Four 15 kg batteries ride in a mobile robot, and each needs something under it that spreads its weight and stops it from sliding sideways.

- Battery: case 195 mm wide and 163 long. Its lid, 197 × 165, begins 148 mm up.
- Support: three parallel rails 14 mm wide, 70 mm apart, level with each other, running along the battery's length.
- Fixing points: two M6 threads on the battery's centre line, 98 mm either side of its middle, at the rails' height. A strap 30 mm wide comes down onto the same two points and holds the battery lengthwise.
- Neighbour: the next battery stands 202 mm away, centre to centre, across the width.
- Sideways load: up to 90 N when the robot skids.
- Dry indoor air; the batteries are sealed.

Number a year: 4,000.

The width decides this part. With 1.5 mm of play on each side of the case, the inside is 198 mm, and only 4 mm are left to the next tray's place. Sheet of 1.52 mm makes the tray 201 mm wide, so neighbours stand 1 mm apart; 2 mm sheet would leave nothing.

It is a channel, laser cut and bent twice, in galvanised steel that needs no further coat. The lips are 22 mm high, well below the wider lid, and take the sideways 90 N. The ends stay open, because the strap holds the battery there.

A 30 mm tongue, as wide as the strap, runs out at each end to 108 mm from the middle. Its 6.6 mm hole lets one screw clamp strap and tray together. The floor is 169 mm long, so the whole case rests on it.

The model, in build123d:

```python
"""Battery tray."""

import math
from build123d import *

BATTERY = (197, 165, 170)
BATTERY_LID = (1, 22)
TRAY_T = 1.52
TRAY_LIP = 22
STRAP_W = 30
STRAP_HOLE = 98
BATTERY_PLAY = 1.5


def section(points, radii=None, plane=Plane.XZ):
    """A sketch through points, with the corners that `radii` names by number rounded."""
    with BuildSketch(plane) as sketch:
        area = sum(a[0] * b[1] - a[1] * b[0] for a, b in zip(points, [*points[1:], points[0]]))
        Polygon(*(points if area > 0 else points[::-1]), align=None)
        for k, radius in (radii or {}).items():
            fillet(sketch.vertices().sort_by_distance((*points[k], 0))[0], radius)
    return sketch.sketch


def circles(points, d, plane):
    with BuildSketch(plane) as sketch:
        with Locations(*points):
            Circle(d / 2)
    return sketch.sketch


def oblongs(points, size, radius, plane):
    with BuildSketch(plane) as sketch:
        with Locations(*points):
            RectangleRounded(*size, radius) if radius else Rectangle(*size)
    return sketch.sketch


def rounds(points, d, z0, z1, plane=Plane.XY, mode=Mode.ADD, taper=0):
    extrude(circles(points, d, plane.offset(z0)), z1 - z0, taper=taper, mode=mode)


def blocks(points, size, z0, z1, radius=0, plane=Plane.XY, mode=Mode.ADD, taper=0):
    extrude(oblongs(points, size, radius, plane.offset(z0)), z1 - z0, taper=taper, mode=mode)


def holes(points, d, z0, z1, plane=Plane.XY):
    rounds(points, d, z0, z1, plane, Mode.SUBTRACT)


ORIGIN = [(0, 0)]
CLEAR = {3: 3.4, 4: 4.5, 5: 5.5, 6: 6.6, 8: 9, 10: 11, 12: 13.5}


def bend_radius(t):
    return math.ceil(1.25 * t)


TRAY_HALF, TRAY_EAR = BATTERY[0] / 2 - BATTERY_LID[0] + BATTERY_PLAY, STRAP_HOLE + 10
STRAP_HOLES = [(0, STRAP_HOLE), (0, -STRAP_HOLE)]
TRAY_LENGTH, TRAY_EAR_R = BATTERY[1] + 4, 4


def channel(half_width, length, height):
    t, r = TRAY_T, bend_radius(TRAY_T)
    half = [(half_width + t, 0), (half_width + t, height), (half_width, height), (half_width, t)]
    extrude(section([*half, *((-x, z) for x, z in half[::-1])], {0: r + t, 3: r, 4: r, 7: r + t}), length / 2, both=True)


with BuildPart() as tray:
    channel(TRAY_HALF, TRAY_LENGTH, TRAY_LIP)
    blocks(ORIGIN, (STRAP_W, 2 * TRAY_EAR), 0, TRAY_T, TRAY_EAR_R)
    holes(STRAP_HOLES, CLEAR[6], 0, TRAY_T)

result = tray.part
```
